Two equal bars raise the camera carrier of a sewer crawler, and this is one of them. At its driven end it fits an 8.9 mm square shaft end, 5.8 mm long, beside a 12 mm shoulder. A washer 15 mm across presses it there. At the other end, 286 mm away, a bronze bush of 10 mm outside diameter turns on the carrier's pin. Seen with the shaft on the left and the upper edge on top, the square stands 20.75° clockwise from the line between the centres. A 2 mm cover plate ties both bars along their upper edges, with M3 screws 75, 160 and 245 mm from the shaft.

The shaft gives each bar up to 16 N m. A head-on bump with the lift folded pulls the bar with 1.7 kN and bends it with 25 N m at the shaft. It works in sewage; 60 a year.

The outline is flat, so I laser-cut it from 6 mm 304 sheet. The square is then broached and the bush's seat reamed, because a cut edge is too rough for either fit.

The bar is 16 mm deep. At full drive torque the weakest place is the first M3 hole in the upper edge, where 11.8 N m gives about 80 MPa. In the bump, 23.8 N m where the bar leaves its eye gives 93 MPa, plus 18 from the pull, and the 6 x 6 mm left beside the bush sees 1,700 / 36 = 47 MPa. The bump also lifts the carrier's end, so at the first M3 hole 18.4 N m squeezes the upper edge with 122 MPa, of which the pull takes off at least 23. All of these are well below yield.

Around the square the bar widens to a 24 mm eye, which leaves 5.6 mm of metal outside the square's corners and gives the washer a full face. Fillets of 12 mm lead from the eye into the bar. At 6 mm, the thickness also leaves 1.5 mm on each side of the M3 threads.

The model, in CadQuery:

```python
"""Upper link. X runs from the lift shaft to the carrier's pin, and +Y is its upper edge."""

import cadquery as cq

PITCH = {1.6: 0.35, 2: 0.4, 2.5: 0.45, 3: 0.5, 4: 0.7, 5: 0.8, 6: 1, 8: 1.25}
LIFT_RANGE = 32.5
LIFT_SQUARE = 9
LINK_L = 286
LINK_ANGLE = 4.5
LINK_H = 16
LINK_T = 6
LINK_HUB = 12
LINK_SQUARE_TURN = -LINK_ANGLE - LIFT_RANGE / 2  # clockwise from the line between the centres: the folded bar's slope and half the lift's range
LINK_BUSH = (10, 14, 1)
GUARD_SCREWS = (75, 160, 245)


def tap(places, m, depth):
    """A blind thread, with its core hole two pitches deeper."""
    pitch = PITCH[m]
    core = round((m - pitch) * 20 + 0.01) / 20 if m != 8 else 6.8
    thread = places.circle(m / 2).extrude(depth)
    return thread.union(places.circle(core / 2).extrude(depth + 2 * pitch))


base = cq.Workplane("XY", origin=(0, 0, -LINK_T / 2))
hub = base.circle(LINK_HUB).extrude(LINK_T)
square = (
    cq.Workplane("XY")
    .box(LIFT_SQUARE, LIFT_SQUARE, LINK_T)
    .rotate((0, 0, 0), (0, 0, 1), LINK_SQUARE_TURN)
)
screws = cq.Workplane("XZ", origin=(0, LINK_H / 2, 0)).pushPoints([(x, 0) for x in GUARD_SCREWS])

link = (
    cq.Workplane("XY", origin=(LINK_L / 2, 0, -LINK_T / 2))
    .slot2D(LINK_L + LINK_H, LINK_H)
    .extrude(LINK_T)
    .union(hub)
    .edges("|Z")
    .edges(cq.selectors.BoxSelector((0, -LINK_H, -LINK_T), (LINK_HUB, LINK_H, LINK_T)))
    .fillet(12)
    .cut(square)
    .faces(">Z")
    .workplane(origin=(LINK_L, 0, 0))
    .hole(LINK_BUSH[0])
    .cut(tap(screws, 3, 7))
)

result = link
```
